In a survey drone the flight controller sits above the power board, on a small platform of its own.

Requirements:
- Rest on four pillars, 6 mm across with M3 threads, at the corners of a 110 x 42 mm rectangle.
- Carry a controller of 95 x 45 mm and 75 g, centred, on a soft adhesive pad that can be cut to any shape within that outline.
- Leave the pillar screws reachable with the controller in place.
- Withstand 7 g in a hard landing.
- Stay within 150 x 80 mm, between battery and satellite receiver.
- Add as little mass as possible.
- 80 a year.

The load is tiny: 0.075 kg × 9.81 × 7 = 5 N. A flat plate is enough, so I laser-cut it from 1.21 mm 6061 sheet, tumble it to take off the burrs and anodise it. It needs no bend and no tool.

The outline is 122 x 54 mm, which puts the centres of the 3.4 mm holes 6 mm from the edges. The screw heads stay more than 4 mm clear of the controller's ends, so a key reaches them with the controller in place.

A window of 61 x 27 mm takes out the middle and saves about 5 g. The controller still rests on a frame 17 mm wide at its ends and 9 mm along its sides, which is ample for the adhesive pad. All corners have a 6 mm radius.

The model, in build123d:

```python
"""Avionics tray."""

from build123d import *

SIDES = (-1, 1)
CLEAR_M3 = 3.4
THIN = 1.21
BOARD_HOLES = (110, 42)
TRAY = (122, 54)


def square(a, b):
    """The four corners of a rectangle about the origin."""
    return [(s * a / 2, t * b / 2) for t in SIDES for s in SIDES]


with BuildPart() as tray:
    with BuildSketch():
        RectangleRounded(*TRAY, 6)
        with Locations(*square(*BOARD_HOLES)):
            Circle(CLEAR_M3 / 2, mode=Mode.SUBTRACT)
        RectangleRounded(TRAY[0] / 2, TRAY[1] / 2, 6, mode=Mode.SUBTRACT)
    extrude(amount=THIN)

result = tray.part
```
